Six M5 screws hold a PET housing against a steel flange in a polishing head, and each is tightened to about 4,500 N. PET would creep under that. We want a piece round each screw that takes most of the load but leaves the plastic clamped.

Each screw passes through a hole in the housing, 8.2 mm across and 18.0 mm long, within 0.05 mm. At one end is the steel flange, with an O-ring of 8 mm bore lying round the piece. At the other is a steel washer of 15 mm, which also bears on the plastic.

To stop the joint slipping, the plastic must carry at least 625 N at each screw. Take 3,000 MPa for its stiffness. The piece stays dry behind the O-ring unless that leaks; then it meets slurry. 2,400 a year.

The length does the work. Made 0.08 mm shorter than its hole, so 17.92 mm for a hole of 18.0 mm, the sleeve lets the washer squeeze the plastic by 0.08 mm before it bears. Under the washer there are 124 mm² of PET, so the plastic carries about 3,000 × 124 × 0.08 / 18 = 1,650 N, and the sleeve takes the rest.

The outside is 8 mm, to slip into the hole and fit the O-ring. The bore is 5.5 mm, for the screw. That leaves 26.5 mm² of steel. Even if the whole 4,500 N came on it, the stress would be 170 MPa, under the yield of 316L.

It is a plain ring turned from bar, tumbled to take off the burrs, which would spoil the length, and passivated. One length for all, 17.9 mm within 0.05 mm, won't do: a long sleeve in a short hole could leave no squeeze at all. That misses the 625 N, which takes just over 0.03 mm. A short sleeve in a long hole is squeezed past by 0.2 mm, and the plastic then carries about 4,130 N, nearly the whole load. So the holes are gauged first, and each sleeve is made 0.06 to 0.10 mm shorter than its own hole, gauged too, and kept with that hole. The plastic then carries 1,240 to 2,070 N, and the sleeve always takes more than half of the load. The model makes the sleeve for a hole of 18.0 mm; for any other, the gauged length goes in as HOLE_L.

The model, in OpenSCAD:

```openscad
// Screw sleeve.

$fn = 96;

CLEAR_5 = 5.5;
WEAR_T = 4.8;
GLUE = 0.2;
BACKING_T = 11;
EDGE_T = 5;
BASE_T = 24;
CLAMP_T = 16;
COVER_T = 6;
RECESS_DEPTH = 5.5;
INNER_T = 4;
NECK_H = 8;
BACKING_Z = WEAR_T + GLUE;
EDGE_Z = BACKING_Z + BACKING_T;
BASE_Z = EDGE_Z + EDGE_T;
CLAMP_Z = BASE_Z + BASE_T;
COVER_Z = CLAMP_Z + CLAMP_T;
DECK_Z = COVER_Z + COVER_T;
FLOOR_Z = CLAMP_Z - RECESS_DEPTH;
HOUSING_Z = FLOOR_Z + INNER_T;
FLANGE_Z = DECK_Z + NECK_H;
HOUSING_SHOULDER = FLANGE_Z - HOUSING_Z;
WASHER_SEAT = 13.5;
HOLE_L = HOUSING_SHOULDER - WASHER_SEAT;  // 18.0 nominal; put in the gauged length of the sleeve's own hole
SLEEVE_SHORT = 0.08;  // within 0.02; the washers squeeze the housing this far before the sleeves bear
SLEEVE_D = 8;
SLEEVE_L = HOLE_L - SLEEVE_SHORT;

SCREW_SLEEVE = [
    [CLEAR_5 / 2, 0],
    [SLEEVE_D / 2, 0],
    [SLEEVE_D / 2, SLEEVE_L],
    [CLEAR_5 / 2, SLEEVE_L]
];

// Limits a flange screw's squeeze on the plastic housing, and takes the rest of its preload
module sleeve() {
    rotate_extrude()
        polygon(SCREW_SLEEVE);
}

sleeve();
```
